Inside the cover of an indoor busway breaker plug, a sprung hook keeps the cover shut while the breaker is ON, and something on the cover has to carry that hook. Take the hook's pivot as datum, with "inboard" meaning away from the end wall: the cover's inner face is 13.5 mm in front; the hook is a level plate 2.5 mm thick that turns on a 7 mm shoulder, and a second 7 mm shoulder, 21.8 mm inboard and 15.9 mm behind, limits its swing; its spring, 7 mm across, stands on the cover 24 mm inboard, level with the hook. The crank's catch sweeps past 13 mm behind the pivot, from 0 to 3 mm inboard, and a 150 N pull at the cover's edge puts about 160 N on the pivot, straight away from the cover's face; plan for 2,000 a year.

The pivot has to stand off a flat sheet, so an angle is enough: 2.5 mm DC01, laser-cut and bent once, then spot-welded to the cover and powder coated with it.

The ear lies 0.2 mm under the hook. The pull runs along it and not across it, which keeps it stiff. Its two holes are 5.2 mm, so an M5 thread passes and the 7 mm shoulder seats on solid sheet. The foot turns up on the hook's side and leaves the ear's underside free for the weld nuts.

A 13 mm wide arm carries the stop and ends in a 16 mm round pad for its nut. It slants inboard. In the catch's path the ear therefore reaches only 10.2 mm behind the pivot, nearly 3 mm clear.

The foot extends inboard to the spring, where a 7.5 mm hole rings the spring's end so that it cannot wander on the cover. A 2.5 mm gap separates this tongue from the bend.

The part in OpenSCAD (millimetres):

```openscad
// Hook bracket. Its ear carries the cover hook's pivot and stop; a hole in its foot seats the spring.

$fn = 96;

THIN = 1.5;
PLATE = 2.5;
PLATE_R = 2;
PLAY = 0.2;
RELIEF = 0.5;
SEAT_HOLE = 5.2;
PAWL_Y = 15;
PAWL_STOP = [27, 144];
HOOK_SPRING = [0.6, 7, 27, 19.5];
HOOK_SPRING_X = -24;
eps = 0.01;

ear = -PLATE - PLAY;
foot = THIN + PLATE / 2 - PAWL_Y;
root = [-14, 9];
height = 22;
stop = polar(PAWL_STOP[0], PAWL_STOP[1]);

function polar(length, angle, start = [0, 0]) =
    start + length * [cos(angle), sin(angle)];

function arc(centre, radius, from, to, steps = $fn / 4) =
    [for (i = [0:steps]) polar(radius, from + (to - from) * i / steps, centre)];

// The section of the strip that is bent from the foot to the ear.
module bent(end, thickness, radius) {
    centre = [foot + thickness / 2 + radius, ear + thickness / 2 + radius];
    polygon(concat(
        arc(centre, radius + thickness, 180, 270),
        [[end, ear - thickness / 2], [end, ear + thickness / 2]],
        arc(centre, radius, 270, 180),
        [[foot + thickness / 2, height], [foot - thickness / 2, height]]
    ));
}

// A rectangle from edge to edge.
module window(xs, ys) {
    translate([xs[0], ys[0]])
        square([xs[1] - xs[0], ys[1] - ys[0]]);
}

module ear_outline() {
    hull() {
        circle(d = 13);
        translate(stop) circle(d = 13);
    }
    translate(stop) circle(r = 8);
}

module foot_outline() {
    window([HOOK_SPRING_X - 7.5, root[0] + eps], [4, height]);
    translate([HOOK_SPRING_X, 0])
        difference() {
            square(15, center = true);
            circle(d = HOOK_SPRING[1] + RELIEF);
        }
}

difference() {
    union() {
        translate([root[0], 0, 0])
            rotate([90, 0, 90])
                linear_extrude(root[1] - root[0])
                    bent(8, PLATE, PLATE_R);
        translate([0, 0, ear])
            linear_extrude(PLATE, center = true)
                ear_outline();
        translate([0, foot, 0])
            rotate([90, 0, 0])
                linear_extrude(PLATE, center = true)
                    foot_outline();
    }
    for (p = [[0, 0], stop])
        translate([p[0], p[1], ear])
            cylinder(d = SEAT_HOLE, h = PLATE + 2 * eps, center = true);
}
```
